A geared motor turns a welding table through one last pair of spur gears, three to one. The small gear is wanted.
- Mating gear: 60 teeth, module 2, 20 degrees, 14 mm wide, hardened steel, at 80 mm centres. It lies from 1 to 15 mm above the shaft's shoulder.
- Shaft: 14 mm, 15.5 mm long above the shoulder, with a 5 x 5 x 12 mm key and an M5 thread in its end.
- Torque at the pinion: 8 N m running, either way, at up to 36 rpm.
- Standing still: 15 N m when the operator tightens the table's chuck.
- Runs inside a sheet guard. 600 a year.

Three to one against 60 teeth gives 20 teeth, 40 mm pitch diameter, enough to avoid undercut at 20 degrees.

Standing still is the hard case. 15 N m puts 750 N on the teeth, and over the 14 mm in mesh the root sees 750 / (14 × 2 × 0.32) = 84 MPa. C45 takes that easily; the teeth are hardened after hobbing to resist wear against a hardened gear.

The pinion is 16 mm wide, for two reasons. It covers the gear by 1 mm on each side, so small height errors cost no contact. It also stands 0.5 mm above the shaft's end, so a washer under the end screw clamps it down on the shoulder.

The keyway is broached through. The same 15 N m presses on the key with 2.1 kN over 7 x 2 mm, 153 MPa. From the keyway's corner to the tooth roots about 8 mm of steel remains. The bore is chamfered at the shoulder end.

CAD program (CadQuery, mm):

```python
"""Pinion."""

import math
import cadquery as cq

LEAD_IN = 0.5
MODULE = 2
PRESSURE_ANGLE = 20
BACKLASH = 0.15
PINION_TEETH = 20
PINION_W = 16
PINION_BORE = 14
PINION_KEY = (5, 5, 12)
KEY_SEAT = {5: (3, 2.3), 8: (4, 3.3)}  # DIN 6885: depth in the shaft and in the hub


def polar(r, degrees):
    return r * math.cos(math.radians(degrees)), r * math.sin(math.radians(degrees))


def half_section(points):
    """The section of a round piece, from (diameter, z) corners."""
    return cq.Workplane("XZ").polyline([(d / 2, z) for d, z in points]).close()


def gear_outline(teeth, backlash=BACKLASH):
    """Involute teeth with a gap on +x."""
    r, angle = MODULE * teeth / 2, math.radians(PRESSURE_ANGLE)
    base, root, tip = r * math.cos(angle), r - 1.25 * MODULE, r + MODULE
    middle = (base + tip) / 2

    def flank(radius):
        roll = math.acos(base / radius)
        return math.degrees((math.pi * MODULE / 2 + backlash) / (2 * r) + math.tan(roll) - roll - math.tan(angle) + angle)

    outline = cq.Workplane("XY").moveTo(*polar(root, -flank(base)))
    for k in range(teeth):
        gap, following = 360 * k / teeth, 360 * (k + 1) / teeth
        outline = (
            outline
            .threePointArc(polar(root, gap), polar(root, gap + flank(base)))
            .lineTo(*polar(base, gap + flank(base)))
            .threePointArc(polar(middle, gap + flank(middle)), polar(tip, gap + flank(tip)))
            .threePointArc(polar(tip, (gap + following) / 2), polar(tip, following - flank(tip)))
            .threePointArc(polar(middle, following - flank(middle)), polar(base, following - flank(base)))
            .lineTo(*polar(root, following - flank(base)))
        )
    return outline.close()


def keyway(bore, key):
    """DIN 6885 keyway of a hub, on +x."""
    return cq.Workplane("XY").rect(bore / 2 + KEY_SEAT[key[0]][1], key[0], centered=(False, True))


bore = half_section(
    [(0, 0), (PINION_BORE + 1, 0), (PINION_BORE, LEAD_IN), (PINION_BORE, PINION_W), (0, PINION_W)]
).revolve(360, (0, 0, 0), (0, 1, 0))

result = (
    gear_outline(PINION_TEETH)
    .extrude(PINION_W)
    .cut(bore)
    .cut(keyway(PINION_BORE, PINION_KEY).extrude(PINION_W))
)
```
